Our crane drivers want to see from the cab which grab they have, so the front cover gets a large sign for the name and number.

The cover is flat painted steel, 6 mm thick, and can be tapped wherever the sign needs it. Between two bolt washers there is a clear stretch 496 mm wide, and the flat is over 400 mm high. The sign should be at least 400 mm long to be legible. It sees wet alkaline ash, a pressure washer and the odd scrape, and it must not rattle or lift at its edges. It carries no load. One for each grab, 30 a year.

Paint wouldn't last under ash and a pressure washer, so the sign is bare 304 stainless sheet, passivated after cutting. At 440 × 180 mm it fills most of the clear stretch and leaves room for a spanner at the cover's bolts.

The sheet is only 1.5 mm thick, because the cover behind it does the supporting. Thin sheet lifts between its fixings, so there are eight holes of 4.5 mm for M4 screws, four along each long edge. They are 141 mm apart and 8 mm in from the edge, which holds the border down against the washer's jet. The cover's 6 mm is enough for M4 threads, so no nuts are needed behind it.

The corners are rounded by 2 mm to take off the point. Outline and holes come from one laser cut.

A blank sheet wouldn't tell the drivers which grab they have, so the name, 40 mm high, and below it the number, 80 mm high, stand between the two rows of screws. At the usual 1/300 of the reading distance, the name can be read from 12 m and the number from 24 m. Both are etched 0.3 mm deep before passivating and filled with black epoxy enamel after it, so that the colour lies below the surface, out of the way of scrapes. ASH GRAB 01 in the program is a sample: each plate gets the name and number of its own grab.

The part in build123d (millimetres):

```python
"""Name plate."""

import math
from build123d import *

SIDES = FRONT, REAR = -1, 1


def tan(a):
    return math.tan(math.radians(a))


NAME_SIZE = (440, 180)
SIGN_T = 1.5
SIGN_RIM = 8
LETTERING = [("ASH GRAB", 40, 46), ("01", 80, -26)]  # text, height and middle of each line; the texts are set anew for each grab
ETCH_DEPTH = 0.3  # filled with black epoxy enamel after passivating
NAME_SCREWS = [((NAME_SIZE[0] - 2 * SIGN_RIM) * (i / 3 - 0.5), s * (NAME_SIZE[1] / 2 - SIGN_RIM)) for i in range(4) for s in SIDES]


def outline(*corners):
    """A sketch through corners (x, y) or (x, y, fillet radius)."""
    with BuildSketch(mode=Mode.PRIVATE) as sketch:
        Polygon(*[c[:2] for c in corners], align=None)
        for x, y, r in [c for c in corners if len(c) == 3]:
            fillet(sketch.vertices().sort_by_distance((x, y, 0))[0], r)
    return sketch.sketch


def symmetric(*corners):
    """The corners of a right half, followed by their mirror image."""
    return [*corners, *[(-c[0], *c[1:]) for c in reversed(corners)]]


def plate(corners, t, cut=(), drilled=()):
    """A flat plate with cut holes (x, y, d) and drilled ones."""
    with BuildPart() as part:
        with BuildSketch():
            add(outline(*corners))
            for x, y, d in cut:
                with Locations((x, y)):
                    Circle(d / 2, mode=Mode.SUBTRACT)
        extrude(amount=t)
        drill(drilled)
    return part.part


def oblong(w, y0, y1, r=0):
    return symmetric(*[(w / 2, y, r) if r else (w / 2, y) for y in (y0, y1)])


def drill(holes):
    """Takes drilled holes, with their points and threads, out of the part in hand."""
    for h in holes:
        mouth = [(h.thread.d / 2, 0), (h.thread.d / 2, h.tapped), (h.d / 2, h.tapped)] if h.thread else [(h.d / 2, 0)]
        section = [(0, 0), *mouth, (h.d / 2, h.depth), (0, h.depth + h.d / 2 / tan(59))]
        tool = Solid.revolve(Face(Wire.make_polygon([(r, 0, z) for r, z in section])), 360, Axis.Z)
        add(tool.moved(Location(Plane(h.at, z_dir=h.along)) * Rot(0, 0, 35)), mode=Mode.SUBTRACT)


def with_lettering(piece, top, depth, lines):
    """Lines of text (text, height, y) sunk from z = top; each is sized by its real height, whatever the font."""
    middle = (Align.CENTER, Align.CENTER)
    with BuildPart() as part:
        add(piece)
        with BuildSketch(Plane.XY.offset(top)):
            for text, height, y in lines:
                drawn = Text(text, height, align=middle, mode=Mode.PRIVATE).bounding_box().size.Y
                with Locations((0, y)):
                    Text(text, height * height / drawn, align=middle)
        extrude(amount=-depth, mode=Mode.SUBTRACT)
    return part.part


size = NAME_SIZE
screws = NAME_SCREWS

sheet = plate(oblong(size[0], -size[1] / 2, size[1] / 2, 2), SIGN_T, cut=[(x, y, 4.5) for x, y in screws])

result = with_lettering(sheet, SIGN_T, ETCH_DEPTH, LETTERING)
```
